Four screwed points hold the two detachable wing panels of a model aircraft. At each, a fitting in the foam body meets a fitting in the foam panel on a level face, clamped by an M3 × 8 cap screw (head 5.5 mm across) and an M3 lock nut (5.5 mm across flats, 4 mm high). The panel slides on sideways, so the two must find their way over each other without being lifted. From the screw's axis, the foam that holds each fitting begins 5.6 mm away. One point may briefly have to carry a panel's whole lift of 10 N. They live in sun and on wet grass, and 40,000 fittings are needed a year.

Body and panel can share one fitting if it works either way up, so a single injection mould makes all 40,000. ASA stands the sun.

The hexagonal pocket is 5.7 mm across: it stops the lock nut from turning, and also sinks the screw's round head. Its floor is 1.6 mm thick. Two floors and the nut take 3.2 + 4 = 7.2 mm of the 8 mm screw, so the thread passes right through the nut.

A ramp 2.5 mm long and 1.5 mm high on the leading edge of the mating face lifts one fitting over the other. A tang of 16 × 16 × 2.4 mm reaches into the foam, and glue keys through its two 4 mm holes. At its root 10 N gives 10 × 5.5 / 15.4 = 3.6 MPa. Cores from the mating face leave walls of about 1.4 mm, which avoids sink marks there. Between the hexagon and the two long sides more stays solid, 5.5 − 2.85 = 2.65 mm, and there a slight sink mark may show.

The model, in FreeCAD:

```python
"""Root tab."""

import math

import FreeCAD as App
import Part
from FreeCAD import Vector

LUG, LUG_WALL, LUG_SEAT, LUG_RAMP, NUT_SEAT = (11, 23, 6), 1.4, 1.6, (2.5, 1.5), 5.7
TANG, ROOT_FILLET = (16, 16, 2.4), 0.5


def slope(degrees):
    return math.tan(math.radians(degrees))


def corners_of(points):
    """Each corner of a counterclockwise outline, with the directions into and out of it."""
    count = len(points)
    return [(points[i], (points[i] - points[i - 1]).normalize(), (points[(i + 1) % count] - points[i]).normalize()) for i in range(count)]


def grown(points, by):
    """The outline with each side moved outward, its corners kept sharp."""
    up = Vector(0, 0, 1)
    moved = []
    for corner, into, out in corners_of(points):
        a, b = into.cross(up), out.cross(up)
        moved.append(corner + (a + b) * (by / (1 + a.dot(b))))
    return moved


def rounded(points, radius, by=0):
    """A flat outline through points, with round corners; by is how far it has grown."""
    arcs = []
    for corner, into, out in corners_of(points):
        r = radius + by if into.cross(out).z > 0 else radius - by
        half_turn = into.getAngle(out) / 2
        reach = r * math.tan(half_turn)
        middle = corner + (out - into).normalize() * (r / math.cos(half_turn) - r)
        arcs.append((corner - into * reach, middle, corner + out * reach))
    edges = []
    for i, (start, middle, end) in enumerate(arcs):
        edges.append(Part.Arc(start, middle, end).toShape())
        edges.append(Part.LineSegment(end, arcs[(i + 1) % len(arcs)][0]).toShape())
    return Part.Wire(edges)


def between(first, last):
    """A straight-sided body between two outlines that are lists of points."""
    sides = [[first[i - 1], first[i], last[i], last[i - 1]] for i in range(len(first))]
    faces = [Part.Face(Part.makePolygon(points + points[:1])) for points in (first[::-1], last, *sides)]
    return Part.Solid(Part.Shell(faces))


def drafted(points, floor, mouth, draft, radius=0):
    """A pocket or boss that has this outline at floor and widens toward mouth."""
    by = abs(mouth - floor) * slope(draft)
    narrow = [Vector(x, y, floor) for x, y in points]
    wide = grown([Vector(x, y, mouth) for x, y in points], by)
    if radius:
        return Part.makeLoft([rounded(narrow, radius), rounded(wide, radius, by)], True, True)
    return between(narrow, wide)


def drafted_hole(at, d, floor, mouth, draft):
    """A round pocket that has diameter d at floor and widens toward mouth."""
    height = mouth - floor
    return Part.makeCone(d / 2, d / 2 + height * slope(draft), height, Vector(at[0], at[1], floor))


def hexagon(across):
    radius = across / 2 / math.cos(math.radians(30))
    return [(radius * math.cos(math.radians(a)), radius * math.sin(math.radians(a))) for a in range(30, 390, 60)]


def root_tab_skin():
    width, length, height = LUG
    x, y = width / 2, length / 2
    lug = drafted([(-x, -y), (x, -y), (x, y), (-x, y)], 0, height, -1, 1.5)
    left, right, side = -width / 2 - TANG[0], -width / 2 + 1, TANG[1] / 2
    outline = [(left + 2, -side), (right, -side), (right, side), (left + 2, side), (left, side - 2), (left, -side + 2)]
    tang = drafted(outline, 0, TANG[2], -1)
    skin = lug.fuse(tang).removeSplitter()
    root = [e for e in skin.Edges if abs(e.CenterOfMass.z - TANG[2]) < 0.01 and abs(e.CenterOfMass.x + width / 2) < 0.2]
    return skin.makeFillet(ROOT_FILLET, root)


def root_tab_top_pockets():
    """The hexagon that holds an M3 lock nut or sinks a cap head, the screw's hole and the glue keys of the tang."""
    keys = [drafted_hole((-LUG[0] / 2 - TANG[0] / 2, y), 4, -1, TANG[2] + 1, 1) for y in (3.6, -3.6)]
    return [drafted(hexagon(NUT_SEAT), LUG_SEAT, LUG[2] + 1, 0.5), drafted_hole((0, 0), 3.4, -1, LUG_SEAT + 1, 0.5), *keys]


def root_tab_bottom_pockets():
    """Two cores, and the ramp on which tab and socket ride over each other as the panel slides home."""
    (width, length, height), (run, rise) = LUG, LUG_RAMP
    half, end, apex = width / 2 - LUG_WALL - 0.1, length / 2 - LUG_WALL - 0.1, (NUT_SEAT / 2 + LUG_WALL) / math.cos(math.radians(30))
    corners = [(0, apex), (half, apex - half * slope(30)), (half, end), (-half, end), (-half, apex - half * slope(30))]
    floor = height - LUG_WALL - 0.2
    cores = []
    for side in (1, -1):
        core = drafted([(side * x, side * y) for x, y in corners], floor, -1, 1, 0.8)
        cores.append(core.makeFillet(ROOT_FILLET, [e for e in core.Edges if abs(e.CenterOfMass.z - floor) < 0.01]))
    foot, head = width / 2 - 1.2 * run, width / 2 + 0.2 * run
    ramp = between(*([Vector(foot, side * (length / 2 + 1), -0.2 * rise), Vector(head + 0.5, side * (length / 2 + 1), -0.2 * rise), Vector(head, side * (length / 2 + 0.5), 1.2 * rise)] for side in (1, -1)))
    return [*cores, ramp]


def make_root_tab():
    """A lug with a tang; turned over, the same moulding is the panel's socket."""
    part = root_tab_skin()
    for pocket in (*root_tab_top_pockets(), *root_tab_bottom_pockets()):
        part = part.cut(pocket)
    return part.removeSplitter()


result = make_root_tab()
Part.show(result)
```
